Two posts hold the floor and roof plates of a racing quadcopter apart at its nose, one on each side of the pilot's camera. What the post has to do:

- Keep the plates' facing surfaces 28 mm apart. Both are 2 mm laminate, softer than metal, with 3.2 mm holes in line.
- Take an M3 screw at each end: 6 mm of thread enters from below and 5.6 mm from above.
- Stay clear of the camera's side plate, whose face is 3.5 mm from the post's axis, and within the roof plate's edge, 4 mm out on the other side.
- Carry its quarter of the 10 N with which an action camera on the roof pulls at full thrust, and survive crashes in wet grass.
- Add as little mass as possible.

We need 1,000 a year.

The 2.5 N from the camera is small; the pull of tightened screws on soft laminate matters more. So the ends are 5.8 mm across, which leaves about 15 mm² of flat face around each 3.2 mm hole and 1.4 mm of wall around the thread. That still clears the side plate by 0.6 mm.

Each end is tapped 7.5 mm deep for screws that reach 6 mm at most, in a 10 mm bore that leaves room for the tap's point. Beyond the screws' tips the post narrows to 5.2 mm, since nothing bears on it there.

It is turned from 6061 aluminium bar, at about a third of steel's weight, and anodised against wet grass. Edges are broken by 0.2 mm so that they do not cut into the plates.

The part in CadQuery (millimetres):

```python
"""Front standoff."""

import cadquery as cq

CAGE = 28
POST_THREAD = 7.5
POST_BORE = 10
COLLAR_D, COLLAR_LONG, WAIST_D = 5.8, 6.5, 5.2
EDGE_BREAK = 0.2


def profile(points):
    """The half section (radius, z) of a turned piece."""
    return cq.Workplane("XZ").polyline(points).close()


length = CAGE
end_d = COLLAR_D
waist_d = WAIST_D

end, waist, e = end_d / 2, waist_d / 2, EDGE_BREAK
necked = [(end, COLLAR_LONG), (waist, COLLAR_LONG + 1), (waist, length - COLLAR_LONG - 1), (end, length - COLLAR_LONG)]
post = profile(
    [(0, 0), (end - e, 0), (end, e), *necked, (end, length - e), (end - e, length), (0, length)]
).revolve(360, (0, 0, 0), (0, 1, 0))
for face in (">Z", "<Z"):
    post = post.faces(face).workplane(origin=(0, 0, 0)).hole(2.5, POST_BORE)
    post = post.faces(face).workplane(origin=(0, 0, 0)).hole(3, POST_THREAD)

result = post
```
